Design the cover round the rear half of a warehouse robot's base. Datum: floor, midway between the drive wheels; y rearward.

It lies flush under a deck cover 470 wide and 490 long, with sides and ends bowed to 650 radius and 145 corners. The deck's edge is at height 340, and a rubber bumper ends at 34. A front half meets it at y = 0.

- Fixing: brackets at x = ±231.6 with M4 threads, 12 mm behind the joint, at heights 92 and 246. Screws come from the sides.
- Controls behind: within 98 x 25 mm, centred at height 150; staff reach them from outside.
- Two distance sensors, 42 mm either side of the middle at height 222, each with two 18 mm noses 26 mm apart.
- The electronics give off up to 67 W. Air can leave through a slit high in the front half.

Technicians take it off often. 200 a year, with little money for tooling.

A large thin shell at 200 a year with a small tooling budget points to drape forming, in 3 mm ABS, painted. The wall curves one way only, so the hot sheet bends round the mould without stretching and keeps its 3 mm. Vacuum forming would draw it into a closed box 245 mm deep, with over twice the sheet's area, and leave less than 2 mm.

The joint at y = 0 lies where the body is widest. From there the bowed sides close in all the way to the rear, so this half comes off a one-piece mould without undercuts. It is 304.5 mm high and starts at 35, which leaves 1 mm over the bumper and 0.5 mm under the deck. Half a millimetre is trimmed at the joint for a 1 mm seam.

The openings are routed afterwards. A window of 112 x 36 mm gives fingers room round the controls. Eight slots of 60 x 6 mm between heights 70 and 112 let in cool air low down, through about 2,800 mm², and it leaves by the high slit in front.

Four drilled holes of 5.5 mm take the M4 screws, with 0.75 mm of play all round for the spread of a formed part. Four of 18 mm take the sensors' noses.

The model, in CadQuery:

```python
"""Rear skirt. z = 0 is its lower edge, 35 above the floor."""

import math
import cadquery as cq

SIDES = (1, -1)  # left, right
BASE_W, BASE_L, BOW, CORNER_R = 470, 490, 650, 145
SKIRT_Z = 35
LEDGE_Z = 340
SHELL = 3  # wall of the large formed covers
SEAM = 1  # the gap between the halves of a cover
SKIRT_H = LEDGE_Z - SKIRT_Z - SEAM / 2
COVER_HOLE = 5.5
SONAR_D, SONAR_PITCH = 18, 26
FRONT_SONAR_X, FRONT_SONAR_Z = 42, 222
PANEL_WINDOW = (112, 36, 8)
VENT, VENT_X, VENT_ZS = (60, 6), 45, (70, 84, 98, 112)
PLATE_T = 4
PLATE_Z = 30
POST_L = 150
PLATE_TOP = PLATE_Z + PLATE_T
UPPER_Z = PLATE_TOP + POST_L
UPPER_TOP = UPPER_Z + PLATE_T
GATE_ZS = (70, 150)
PANEL_Z = GATE_ZS[1]
CLIP_PITCH = 24
CLIP_RISE = 58


def skirt_arcs():
    """Radius in the middle of the wall, and angle, of the three arcs from the skirt's front to its seam."""
    side, end = BOW - BASE_W / 2, BOW - BASE_L / 2
    corner = 2 * math.asin(math.hypot(side, end) / 2 / (BOW - CORNER_R))
    return [
        (BOW - SHELL / 2, math.atan2(end, side) - corner / 2),
        (CORNER_R - SHELL / 2, corner),
        (BOW - SHELL / 2, math.atan2(side, end) - corner / 2),
    ]


QUARTER = sum(radius * angle for radius, angle in skirt_arcs())


def plan(inset=0.0):
    """A rectangle with bowed sides and ends and round corners, moved in by inset."""
    end_turn, corner, side_turn = [angle for _, angle in skirt_arcs()]
    side, end = BOW - BASE_W / 2, BOW - BASE_L / 2
    w, l = BASE_W / 2 - inset, BASE_L / 2 - inset
    bow, reach, round_r = BOW - inset, BOW - CORNER_R, CORNER_R - inset
    middle = side_turn + corner / 2

    # ends and middle of the corner arc
    x1, y1 = bow * math.cos(side_turn) - side, bow * math.sin(side_turn)
    x2, y2 = bow * math.sin(end_turn), bow * math.cos(end_turn) - end
    xm = reach * math.cos(side_turn) - side + round_r * math.cos(middle)
    ym = reach * math.sin(side_turn) + round_r * math.sin(middle)

    return (
        cq.Workplane("XY")
        .moveTo(x1, -y1)
        .threePointArc((w, 0), (x1, y1))
        .threePointArc((xm, ym), (x2, y2))
        .threePointArc((0, l), (-x2, y2))
        .threePointArc((-xm, ym), (-x1, y1))
        .threePointArc((-w, 0), (-x1, -y1))
        .threePointArc((-xm, -ym), (-x2, -y2))
        .threePointArc((0, -l), (x2, -y2))
        .threePointArc((xm, -ym), (x1, -y1))
        .close()
    )


def turned(angle):
    return cq.Location((0, 0, 0), (0, 0, 1), angle)


def on_skirt(along, z):
    """The place on the skirt's face, x outward, so far round from the middle of its rear."""
    spot = cq.Location((0, 0, z)) * turned(90) * cq.Location(((BASE_L - SHELL) / 2, 0, 0))
    left = abs(along)
    for radius, angle in skirt_arcs():
        turn = min(angle, left / radius)
        spot = (
            spot
            * cq.Location((-radius, 0, 0))
            * turned(math.degrees(math.copysign(turn, along)))
            * cq.Location((radius, 0, 0))
        )
        left = max(0, left - turn * radius)
    return spot * cq.Location((SHELL / 2, 0, 0))


REAR_SONARS = [(s * FRONT_SONAR_X, FRONT_SONAR_Z) for s in SIDES]


def skirt_holes():
    """The place and the diameter of each drilled hole."""
    screws = [(s * (QUARTER - CLIP_PITCH / 2), z + CLIP_RISE, COVER_HOLE) for s in SIDES for z in (PLATE_TOP, UPPER_TOP)]
    sonars = [(along + s * SONAR_PITCH / 2, z, SONAR_D) for along, z in REAR_SONARS for s in SIDES]
    return [(on_skirt(along, z - SKIRT_Z), d) for along, z, d in screws + sonars]


def skirt_windows():
    """The routed openings."""
    width, height, corner = PANEL_WINDOW
    vents = (
        cq.Workplane("XZ")
        .pushPoints([(s * VENT_X, z - SKIRT_Z) for s in SIDES for z in VENT_ZS])
        .slot2D(*VENT)
        .extrude(-BASE_L)
    )
    panel = (
        cq.Workplane("XZ")
        .center(0, PANEL_Z - SKIRT_Z)
        .rect(width, height)
        .extrude(-BASE_L)
        .edges("|Y")
        .fillet(corner)
    )
    return vents, panel


rear = cq.Workplane("XY").box(2 * BASE_W, BASE_L, 2 * SKIRT_H, centered=(True, False, True)).translate((0, SEAM / 2, 0))

half = plan().extrude(SKIRT_H).cut(plan(SHELL).extrude(SKIRT_H)).intersect(rear)
for window in skirt_windows():
    half = half.cut(window)
for spot, d in skirt_holes():
    drill = cq.Solid.makeCylinder(d / 2, 4 * SHELL, cq.Vector(-2 * SHELL, 0, 0), cq.Vector(1, 0, 0))
    half = half.cut(cq.Workplane(obj=drill.moved(spot)))

result = half
```
